A tonearm's gimbal frame turns on a ball bearing in the arm base; this shaft joins the two and lets the pickup wires through. Datum: the bearing's top face, upward positive.

- Bearing: 6 mm bore, 5 mm wide, inner ring 8.2 mm across at its face. Its outer ring is pressed into the base. No fitting force may pass through its balls.
- Frame: underside at +2 mm, 5 mm thick there, with a 5.00 mm reamed hole.
- Frame's top: turns in a second bearing, centred at +33 mm, on a screw held by the base. This keeps the frame upright and the shaft down in its own bearing.
- Below the bearing is a free space 11 mm across and 19 mm deep.
- Wires: a bundle 1.2 mm thick, sleeved against the edges of the holes, twisting through 44° as the arm swings.
- Load: the arm's weight, under 3 N, and up to 10 N sideways.

Yearly need: 3,000.

Two fits on one axis decide this piece, so it is turned from brass bar with both diameters cut in one chucking.

The upper spigot is 5.03 mm, a 0.03 mm press in the frame's hole, and 5 mm long to fill the frame's thickness. The lower journal is 5.98 mm, so it slips into the bearing with 0.02 mm of play and no force reaches the balls.

Between them a collar 2 mm high sets the frame's height and carries the arm's weight. It is 7.98 mm across, so it stands on the inner ring only.

The 3 mm bore gives the 1.2 mm bundle room to twist. The journal runs on 7 mm below the bearing, so the wires come out well clear of it. Both ends are chamfered to start the fits. At the spigot's root, 10 N at 4.5 mm makes only about 4 MPa.

The model, in FreeCAD:

```python
"""Arm shaft. Hollow for the wires; its collar stands on the bearing's inner ring."""

import FreeCAD as App
import Part
from FreeCAD import Vector

AXIS_Z = 44
TOWER_H = 24
BIG_BEARING = (6, 13, 5)
SLIP = 0.02
FRAME_LOW = -18
FRAME_WALL = 5
SHAFT_SPIGOT = 5
SHAFT_DOWN = 12
WIRE_HOLE = 3

bore, r, s, collar = WIRE_HOLE / 2, (BIG_BEARING[0] - SLIP) / 2, SHAFT_SPIGOT / 2 + 0.015, AXIS_Z + FRAME_LOW - TOWER_H
top = collar + FRAME_WALL

points = [(bore, -SHAFT_DOWN), (r - 0.3, -SHAFT_DOWN), (r, 0.6 - SHAFT_DOWN), (r, 0), (r + 1, 0), (r + 1, collar), (s, collar), (s, top - 0.6),
          (s - 0.3, top), (bore, top), (bore, -SHAFT_DOWN)]
profile = Part.Face(Part.makePolygon([Vector(x, 0, z) for x, z in points]))

result = profile.revolve(Vector(0, 0, 0), Vector(0, 0, 1), 360)
Part.show(result)
```
